We need the side wall for the first moving segment of a toy finger, two per finger.

Datum: its rear joint, with t forward and v toward the palm side.

- Rear joint: a flat peg, 2.8 x 2 mm, turns in this part with 21 N on it. The fixed wall behind ends at t -6.5, in a face that reaches v 5.5, and has a back seat at v -7 from t -15 on. Travel is 0 to 70°, with a firm stop at each end.
- Front joint at t 42: the next wall has a 6 mm heel and curls 80°. Its tail reaches back to t 28 and lands at v -7.
- Cross floor, 2 mm thick at v 0: tabs 5 mm wide at t 13.5 and 6 mm at t 28.
- Tendon bridge, 9 x 3 mm, at t 18 on v 5, notched 2.6 mm wide; the tendon pulls it palmward.
- Two 0.5 mm films on the back, with 5 mm openings, at t -5, v -12 and t 20, v -9.5.

Yearly need: 160,000. Indoors.

Stops, hinge and fastenings all lie in the outline, so one laser-cut plate of 2 mm plywood does everything.

The peg's diagonal is 3.4 mm, so it turns in a 3.8 mm hole. The heel round it has a 6 mm radius, which leaves 4.1 mm of wood and 0.5 mm to the wall behind. A tail reaches 12 mm back and lies on that wall's seat when the finger is straight. A corner on the palm side of the heel meets the wall's end face at 70°.

The front end repeats what the rear one needs: a seat at v -7 and a face 6.5 mm short of the next axis.

The floor's slots are 0.1 mm tight. The bridge sits in a recess under a T-shaped stud, so the tendon can't pull it off. Each film goes over a 5 mm stud with grooves for a ring, at the two heights given.

The part in build123d (millimetres):

```python
"""Proximal cheek."""

from math import cos, radians, sin, tan
from build123d import *

MID = 2
THICK = 3
FILM = 0.5
NIP = 0.1  # a fixed slot is this much under its tab
STUD, GROOVE, STUD_HEAD = 5, 0.6, 1.6
RING = 1.2  # section of a ring
THROAT, LEAD_IN = 0.2, 0.5  # the throat takes a sheet that is so much too thick; the bridge's stud goes without the lip's chamfer
PROXIMAL = 42
CURL = (70, 80, 70)  # knuckle, middle and tip joint
HEEL = 6
HEEL_GAP = 0.5
SEAT, SHOULDER, RIDGE, BELLY = -7, -9.5, -12, 7  # the edges of a cheek
PEG_HOLE = 3.8
PROXIMAL_TABS = ((13.5, 5), (28, 6))
BRIDGE_AT = (-28, 18, 21, 13)
BRIDGE_L = 9
BRIDGE_V, BRIDGE_STUD, BRIDGE_NECK = 5, 6, 2.6  # a bridge is let into the cheeks, under the heads of two studs
GUARD_AT = -5
PROXIMAL_COVER_AT = 20
KEY_AT = (35, 5)
KEY_W = 4


def turned(point, angle, origin=(0, 0)):
    """A corner turned by angle and moved to origin; its radius, if it has one, is kept."""
    c, s = cos(radians(angle)), sin(radians(angle))
    return (origin[0] + point[0] * c - point[1] * s, origin[1] + point[0] * s + point[1] * c, *point[2:])


def mirrored(half, about="x"):
    """The whole outline from the half on one side of the x or y axis."""
    flip = (1, -1) if about == "x" else (-1, 1)
    return [*half, *((p[0] * flip[0], p[1] * flip[1], *p[2:]) for p in reversed(half))]


def outline(corners, mode=Mode.ADD):
    """Adds the face within corners to the sketch; a corner (x, y, r) is rounded."""
    points = [Vector(c[0], c[1]) for c in corners]
    rounds = []
    for i, (corner, here) in enumerate(zip(corners, points)):
        if len(corner) == 2:
            rounds.append([here])
            continue
        back, ahead = (points[i - 1] - here).normalized(), (points[(i + 1) % len(points)] - here).normalized()
        half = radians(back.get_angle(ahead)) / 2
        leg, rise = corner[2] / tan(half), corner[2] / sin(half) - corner[2]
        rounds.append([here + back * leg, here + (back + ahead).normalized() * rise, here + ahead * leg])
    edges = []
    for this, following in zip(rounds, rounds[1:] + rounds[:1]):
        if len(this) == 3:
            edges.append(Edge.make_three_point_arc(*this))
        if (following[0] - this[-1]).length > 1e-6:
            edges.append(Edge.make_line(this[-1], following[0]))
    face = Face(Wire(edges))
    add(face if face.normal_at().Z > 0 else -face, mode=mode)


def stud(at, heading, base, width=STUD, undercut=(0, 0), head=STUD_HEAD, lead=LEAD_IN):
    """The corners of a stud on an edge that runs along heading. It passes through base, where its first or its last edge may be undercut."""
    top, side, throat = base + RING, width / 2, base + THROAT

    def edge(cut):
        lip = [(cut - side, -throat), (GROOVE + lead - side, -throat), (GROOVE - side, -throat - lead)] if cut else [(-side, -base), (GROOVE - side, -base)]
        return [(cut - side, 0), *lip, (GROOVE - side, -top), (-side, -top), (-side, -top - head, 1)]

    first, last = map(edge, undercut)
    return [turned(p, heading, at) for p in first + mirrored(last, "y")[len(last):]]


def slot(at, length, width, angle=0, fit=-NIP):
    """Cuts the slot for a tab."""
    with Locations(at[:2]):
        Rectangle(length + fit, width + fit, rotation=angle, mode=Mode.SUBTRACT)


def holes(diameter, *places):
    with Locations(*places):
        Circle(diameter / 2, mode=Mode.SUBTRACT)


def heel(curl, tail):
    """A cheek's rear end: the corner that ends the curl, the round heel, and the tail that holds it straight."""
    stop = turned((-HEEL - HEEL_GAP, 5), -curl)
    return [stop, (-HEEL, HEEL * tan(radians(curl - 6) / 2), HEEL), (-HEEL, SEAT), (-tail, SEAT), (-tail, RIDGE, 1)]


def cheek_front(length):
    """A cheek's front end: the seat of the next tail, and the face that the next heel meets."""
    end = length - HEEL - HEEL_GAP
    return [(end, SEAT), (end, 5.5), (end - 2, BELLY)]


def bridge_seat(t):
    """The recess for a bridge, and the stud whose head holds it down against the tendon."""
    end, cut = BRIDGE_L / 2, (BRIDGE_STUD - BRIDGE_NECK) / 2
    return [(t + end, BELLY), (t + end, BRIDGE_V), *stud((t, BRIDGE_V), 180, THICK, BRIDGE_STUD, (cut, cut), lead=0), (t - end, BRIDGE_V), (t - end, BELLY)]


corners = [*heel(CURL[0], 12), *stud((GUARD_AT, RIDGE), 0, FILM), (3.5, RIDGE), (5.5, SHOULDER),
                  *stud((PROXIMAL_COVER_AT, SHOULDER), 0, FILM), (25, SHOULDER), (27, SEAT), *cheek_front(PROXIMAL),
                  *bridge_seat(BRIDGE_AT[1]), (7, BELLY)]
tabs = PROXIMAL_TABS
pivot = True
key = False

with BuildPart() as part:
    with BuildSketch():
        outline(corners)
        for t, width in tabs:
            slot((t, 0), width, MID)
        if pivot:
            holes(PEG_HOLE, (0, 0))
        if key:
            slot(KEY_AT, KEY_W, MID)
    extrude(amount=MID / 2, both=True)

result = part.part
```
